This part carries the front wheel of a self-balancing robot and turns it to steer. Take the axle's centre as datum, with z up along the steering axis. The tyre is 70 mm across and 7.5 mm wide. With its spacers the wheel measures 30.2 mm along the axle, and it runs between two flanged bearings, 10 mm outside and 4 mm wide, with flanges 11.6 x 0.8 mm. A 5 mm steel stem rises from the part and brings up to 0.21 N·m of steering torque. The part must end at z = 69.2 mm, under the head. In a collision the axle is pushed back with about 90 N, square to the steering axis. Yearly need: 600.

The two bearings must be in line with each other and square to the stem, so I make the fork in one piece, milled from 6061-T6 plate from the front, the side and the top. The eyes are reamed in line.

The legs are 3 mm thick and 9.5 mm wide, 32 mm apart inside. With the bearing flanges on the inner faces, 30.4 mm remains for the 30.2 mm wheel. The eyes have 7 mm radius, which leaves 2 mm round each seat. The arch is at z = 45, 10 mm clear of the tyre.

In a collision the 3.5 mm crown is twisted: 45 N a leg × 47 mm = 2,100 N·mm, about 70 MPa of shear in a 3.5 x 9.5 section. 6061-T6 holds that.

The neck, 9 x 9.5 mm, has a blind bore 11 mm deep. The stem stands on its floor, and a 2 mm cross hole takes a spring pin that carries the steering torque.

The part in FreeCAD (millimetres):

```python
"""Fork."""

import math

import FreeCAD as App
import Part
from FreeCAD import Vector

BORE = 5  # for the stem
PIN_D = 2
LEAD_IN = 0.3
BEARING_FLANGE_T = 0.8
SEAT_D = 9.99  # reamed, a light press for the outer ring
SHIM_T = 0.5
FORK_W, FORK_HALF, FORK_LEG, FORK_EYE_R, FORK_BLEND = 9.5, 19, 3, 7, 6
FORK_CROWN, FORK_SHOULDER_R, FORK_ARCH, FORK_ARCH_R = 48.5, 11, 45, 10
FORK_NECK, FORK_NECK_R = 9, 3.5
HEAD_LOW, HEAD_HIGH = 72, 82  # middles of the head block's two ledges
HEAD_LEDGE = 3
HEAD_MID, HEAD_SPAN = (HEAD_LOW + HEAD_HIGH) / 2, HEAD_HIGH - HEAD_LOW
HEAD_H = HEAD_SPAN + HEAD_LEDGE
HEAD_UNDER = HEAD_MID - HEAD_H / 2 - BEARING_FLANGE_T
FORK_TOP = HEAD_UNDER - SHIM_T
STEM_IN_FORK = 11
STEM_PIN_Z = 3
STEM_FOOT = FORK_TOP - STEM_IN_FORK


def rounded_polygon(corners):
    """Face in the YZ plane, with a corner at each (y, z, radius)."""
    points = [Vector(0, y, z) for y, z, r in corners]
    arcs = []
    for i, (y, z, r) in enumerate(corners):
        p = points[i]
        if not r:
            arcs.append((p, p, p))
            continue
        a = (points[i - 1] - p).normalize()
        b = (points[(i + 1) % len(points)] - p).normalize()
        angle = a.getAngle(b) / 2
        reach = r / math.tan(angle)
        middle = p + (a + b).normalize() * (r / math.sin(angle) - r)
        arcs.append((p + a * reach, middle, p + b * reach))
    edges = []
    for i, (start, middle, end) in enumerate(arcs):
        edges.append(Part.LineSegment(arcs[i - 1][2], start).toShape())
        if corners[i][2]:
            edges.append(Part.Arc(start, middle, end).toShape())
    return Part.Face(Part.Wire(edges))


def bore(d, depth, mouth, direction):
    """Cutter for a bore of diameter d with a chamfered mouth."""
    hole = Part.makeCylinder(d / 2, depth, mouth, direction)
    return hole.fuse(Part.makeCone(d / 2 + LEAD_IN, d / 2, LEAD_IN, mouth, direction))


inner, low = FORK_HALF - FORK_LEG, -FORK_EYE_R - 1
half = [(inner, FORK_ARCH, FORK_ARCH_R), (inner, low, 0), (FORK_HALF, low, 0), (FORK_HALF, FORK_CROWN, FORK_SHOULDER_R - 0.01), (FORK_NECK / 2, FORK_CROWN, FORK_NECK_R), (FORK_NECK / 2, FORK_TOP, 0)]
front = rounded_polygon(half + [(-y, z, r) for y, z, r in half[::-1]])
front.translate(Vector(-FORK_EYE_R - 1, 0, 0))
fork = front.extrude(Vector(2 * (FORK_EYE_R + 1), 0, 0))

# side view: the eye, blended into the straight leg
w = FORK_W / 2
blend_x = w + FORK_BLEND
blend_z = math.sqrt((FORK_EYE_R + FORK_BLEND) ** 2 - blend_x ** 2)
centre = Vector(blend_x, 0, blend_z)
on_leg = Vector(w, 0, blend_z)
on_eye = centre * (FORK_EYE_R / (FORK_EYE_R + FORK_BLEND))
middle = centre + ((on_leg - centre) + (on_eye - centre)).normalize() * FORK_BLEND
top = Vector(w, 0, FORK_TOP)


def other(p):
    """The same point on the -x side."""
    return Vector(-p.x, p.y, p.z)


side = Part.Face(Part.Wire([
    Part.LineSegment(other(top), top).toShape(),
    Part.LineSegment(top, on_leg).toShape(),
    Part.Arc(on_leg, middle, on_eye).toShape(),
    Part.Arc(on_eye, Vector(0, 0, -FORK_EYE_R), other(on_eye)).toShape(),
    Part.Arc(other(on_eye), other(middle), other(on_leg)).toShape(),
    Part.LineSegment(other(on_leg), other(top)).toShape(),
]))
side.translate(Vector(0, -FORK_HALF - 1, 0))
fork = fork.common(side.extrude(Vector(0, 2 * (FORK_HALF + 1), 0)))

for s in (-1, 1):
    fork = fork.cut(bore(SEAT_D, FORK_LEG + 1, Vector(0, s * inner, 0), Vector(0, s, 0)))
# the stem stands on this bore's floor
fork = fork.cut(bore(BORE, STEM_IN_FORK, Vector(0, 0, FORK_TOP), Vector(0, 0, -1)))
fork = fork.cut(bore(PIN_D, FORK_W + 1, Vector(FORK_W / 2, 0, STEM_FOOT + STEM_PIN_Z), Vector(-1, 0, 0)))

result = fork.removeSplitter()
Part.show(result)
```
